Two gear pinions lie side by side in a robot's wrist case. Their bearings' outer rings must be held in against thrust, under a set preload.

Origin: first pinion's axis, on the case's inner face. The second axis is at (3, 38).
- Each bearing's outer ring is 35 mm across, with a 25 x 35 mm shim behind it. Everything within 24 mm diameter turns.
- Thrust: up to about 3 kN from each pinion, outward.
- The pocket's wall is 20 mm from each axis; on the line through both axes it may lie up to 27 mm beyond each.
- A 37 mm gear wheel turns on each pinion, 10 mm from the face. Nothing may touch it.
- In grease; the case is aluminium. 150 a year.

The two outer rings stand only 3.1 mm apart, so no screw fits between them on the line of centres. One shared plate solves this. Two M4 screws in its waist serve both bearings, and one in an ear beyond each bearing completes a triangle round it. With both pinions pushing, the four screws share 6 kN, about 1.5 kN apiece.

The plate is 6 mm of 42CrMo4, laser-cut; its outline and holes need nothing finer. The 25 mm bores clear the turning parts and press on the full width of the shims. Round each bearing the outline has a 19.5 mm radius, half a millimetre inside the pocket.

The wheels leave 4 mm above the plate. The ear screws lie partly under them, and a cap screw's 4 mm head would touch. Button heads are 2.2 mm high and leave 1.8 mm. The plate is tumbled, so no burr gets into the grease, then blackened.

The part in CadQuery (millimetres):

```python
"""Wrist retainer, drawn in the forearm's coordinates, with x along the pinions.

The brief's origin lies at (-102, -91, -16), and its two coordinates are y and z here. The plate stands on the case's face toward -x.
"""

import math
import cadquery as cq

CLEARANCE = {4: 4.5}
J5_HYPOID_SHIM = 25
J5_PINION_AT, J6_PINION_AT = (-88, 22), (-91, -16)  # y, z in the forearm
FRONT_CASE_PARTING = -89
FRONT_CASE_GEAR_FLOOR = -102


def polar(radius, angle, about=(0, 0)):
    return about[0] + radius * math.cos(math.radians(angle)), about[1] + radius * math.sin(math.radians(angle))


def sketch(plane, outline):
    """The closed wire of arcs and tangents around an outline's circles, given counterclockwise."""
    pairs = list(zip(outline, outline[1:] + outline[:1]))
    normals = [math.degrees(math.atan2(b[1] - a[1], b[0] - a[0]) - math.acos((a[2] - b[2]) / math.dist(a[:2], b[:2]))) for a, b in pairs]
    wire = plane
    for k, (y, z, r) in enumerate(outline):
        sweep_angle = (normals[k] - normals[k - 1]) % 360
        start, middle, end = (polar(r, normals[k - 1] + sweep_angle * f, (y, z)) for f in (0, 0.5, 1))
        wire = wire.lineTo(*start) if k else wire.moveTo(*start)
        wire = wire.threePointArc(middle, end)
    return wire.close()


RETAINER_T = 6
RETAINER_EARS = [(FRONT_CASE_PARTING, J6_PINION_AT[1] - 21), (FRONT_CASE_PARTING, J5_PINION_AT[1] + 21)]
WRIST_RETAINER_SCREWS = [(-103, 4), (-76, 2), *RETAINER_EARS]

outline = [circle for spot, ear in zip((J6_PINION_AT, J5_PINION_AT), RETAINER_EARS) for circle in ((*spot, 19.5), (*ear, 5), (*spot, 19.5))]
back = cq.Workplane("YZ", origin=(FRONT_CASE_GEAR_FLOOR - RETAINER_T, 0, 0))

plate = sketch(back, outline).extrude(RETAINER_T)
bores = back.pushPoints([J5_PINION_AT, J6_PINION_AT]).circle(J5_HYPOID_SHIM / 2).extrude(RETAINER_T)
clearance_holes = back.pushPoints(WRIST_RETAINER_SCREWS).circle(CLEARANCE[4] / 2).extrude(RETAINER_T)

result = plate.cut(bores).cut(clearance_holes)
```
